Each folding propeller blade of a spraying drone swings on a pivot between two plates.

Heights count from the lower plate's underside.

- Lower plate: 7 mm thick, bore 10.00 mm, with a recess 14.5 mm wide and 1.5 mm deep in its underside.
- Blade eye: from 8.5 to 18.5 mm, bore 10.3 mm; it swings 90 degrees each way.
- Upper plate: from 21.3 to 25.3 mm, bore 10.05 mm. It comes off to change blades.
- An M6 screw from above, with a 12 mm washer, retains the upper plate.
- The blade pulls outwards with 3.4 kN at top speed.
- Spray, fertiliser, no lubrication.
- 3,600 a year.

The pull must go into both plates, so the pivot is a single pin through all three bores and works in double shear. The M6 screw then only keeps the plate on.

The pin is 10.02 mm: pressed 0.02 mm into the lower plate, with 0.03 mm of play in the upper one, which has to come off. A 14 mm head, 1.5 mm thick, fills the recess and stops the pin from pulling through.

Overall it is 25.4 mm long and stands 0.1 mm over the upper plate, so the washer clamps on the pin and not on the plate.

The thread is 13 mm deep and reaches the middle of the eye, where the section is weakest. The bending moment there is about 12 N m; over 85 mm³ that gives 140 MPa.

Stainless 303 resists fertiliser and cuts freely, so the pin is turned, drilled, tapped and parted off in one chucking.

CAD program (build123d, mm):

```python
"""Blade bush."""

from build123d import *

BUSH_EDGE = 0.3
ADAPTER_T = 7
TOP_PLATE_T = 4
EYE_T = 10
BLADE_PIN, PIN_HEAD, PIN_HEAD_T, PIN_TAP = 10, 14, 1.5, 13  # the pin sits in both plates and takes the pull in double shear
PIN_PRESS = 0.02
PIN_PROUD = 0.1
WASHER_T, SHIM_T = 1.5, 0.5  # thrust washers, and the steel shim on which the wave washer bears
WAVE_WASHER = (16, 10.2, 0.2, 0.8)  # outside, bore, sheet and working height; it is 1.23 high when free
ADAPTER_GAP = EYE_T + 2 * WASHER_T + SHIM_T + WAVE_WASHER[3]


def outline(points, inset=0, blend=0):
    """A flat face through the points, set in and with its corners blended."""
    area = sum(a[0] * b[1] - a[1] * b[0] for a, b in zip(points, points[1:] + points[:1]))
    points = points if area > 0 else points[::-1]
    corners = []
    for a, b, c in zip(points[-1:] + points, points, points[1:] + points[:1]):
        u, v = (Vector(b) - Vector(a)).normalized(), (Vector(c) - Vector(b)).normalized()
        corners.append(Vector(b) + Vector(-u.Y - v.Y, u.X + v.X) * (inset / (1 + u.dot(v))))
    face = Face(Wire.make_polygon(corners))
    return face.fillet_2d(blend, face.vertices()) if blend else face


def turn_profile(points, axis=Axis.Z):
    """A solid of revolution through (radius, height) points."""
    with BuildPart(mode=Mode.PRIVATE) as body:
        with BuildSketch(Plane.XZ if axis == Axis.Z else Plane.XY):
            add(outline(points if axis == Axis.Z else [(h, r) for r, h in points]))
        revolve(axis=axis)
    return body.part


def solid_profile(points):
    """A turned solid whose ends are flat to the axis."""
    return turn_profile([(0, points[0][1]), *points, (0, points[-1][1])])


def blade_bush_profile():
    """From the head, under the adapter, to the end that takes the bolt's washer."""
    r, top = (BLADE_PIN + PIN_PRESS) / 2, ADAPTER_T + ADAPTER_GAP + TOP_PLATE_T + PIN_PROUD
    return [(PIN_HEAD / 2, 0), (PIN_HEAD / 2, PIN_HEAD_T), (r, PIN_HEAD_T), (r, top - BUSH_EDGE), (r - BUSH_EDGE, top)]


with BuildPart() as pin:
    add(solid_profile(blade_bush_profile()))
    with Locations(pin.faces().sort_by(Axis.Z)[-1]):
        Hole(3, PIN_TAP)  # M6

result = pin.part
```
